A ring is needed to centre a small quartz movement in a larger watch case. 1,500 a year; dry and sealed.

Depths run backward from the movement's front face, where the dial lies.

- Movement: 25.6 across and 3 deep, with a front flange 26.2 across and 0.6 deep.
- Case: a bore of 28.0 down to depth 1.7. Behind it the screwed back has a bore of 28.4 and a floor at depth 4.2. The back turns as it closes and must not drag the ring round.
- A stem 0.9 across leaves the movement at three o'clock, its axis at depth 1.5.
- Two spring clamps, 2 wide, run out from the movement to the case at twelve and six. Their front faces rise to depth 1.15 at the tips.

The ring goes in from behind, after the movement and before stem and clamps. In a drop on the back, the movement's flange pushes it with 300 N.

Here the ring is a spacer in normal use and a buffer in a drop. Acetal does both: it is light, turns easily from tube and won't scratch the movement.

It is 27.9 outside and 25.7 inside, 0.05 clear each way. The front is opened to 26.3, with a shoulder at depth 0.6 behind the flange. In a drop that shoulder, about 20 mm², takes 300 N at 15 MPa, well under acetal's strength of about 65.

The ring runs from depth 0.1 to 4.0. It stays off the dial in front and 0.2 clear of the back, so the back can turn freely but catches the ring in a fall.

Three notches are milled from the rear. The stem's is 1.5 wide. The two for the clamps are 2.1 wide with their roofs at 1.15, so the clamps stop the ring turning and hold it in.

The model, in CadQuery:

```python
"""Casing ring.

z runs forward, toward the dial, and the movement's front face is at z = -1.1, so depth = -1.1 - z; x points to three o'clock.
"""

import cadquery as cq

STEM_Z = -2.6
RING_D, RING_BORE, RING_SEAT_D, RING_TOP, RING_Z = 27.9, 25.7, 26.3, -1.2, -5.1  # the back turns clear of the ring
RING_SLOT_W, RING_SLOT_Z = 1.5, -2
MOVEMENT_FLANGE_H = 0.6
STEM_HEIGHT = 1.5
CLAMP_W = 2
CLAMP_Z = -2.35
CLAMP_BEND = 0.1
CLAMP_PLAY = 0.1
MOVEMENT_Z = STEM_Z + STEM_HEIGHT

shoulder = MOVEMENT_Z - MOVEMENT_FLANGE_H
casing = (
    cq.Workplane("XZ")
    .polyline([(RING_BORE / 2, RING_Z), (RING_D / 2, RING_Z), (RING_D / 2, RING_TOP), (RING_SEAT_D / 2, RING_TOP),
               (RING_SEAT_D / 2, shoulder), (RING_BORE / 2, shoulder)])
    .close()
    .revolve(360, (0, 0, 0), (0, 1, 0))
)

# notches for the stem, and for the clamps, which key the ring and hold it in
stem_notch = (
    cq.Workplane("XY", origin=(0, 0, RING_Z))
    .rect(RING_D, RING_SLOT_W, centered=(False, True))
    .extrude(RING_SLOT_Z - RING_Z)
)
clamp_notches = (
    cq.Workplane("XY", origin=(0, 0, RING_Z))
    .rect(CLAMP_W + CLAMP_PLAY, 2 * RING_D)
    .extrude(CLAMP_Z + CLAMP_BEND - RING_Z)
)

result = casing.cut(stem_notch).cut(clamp_notches)
```
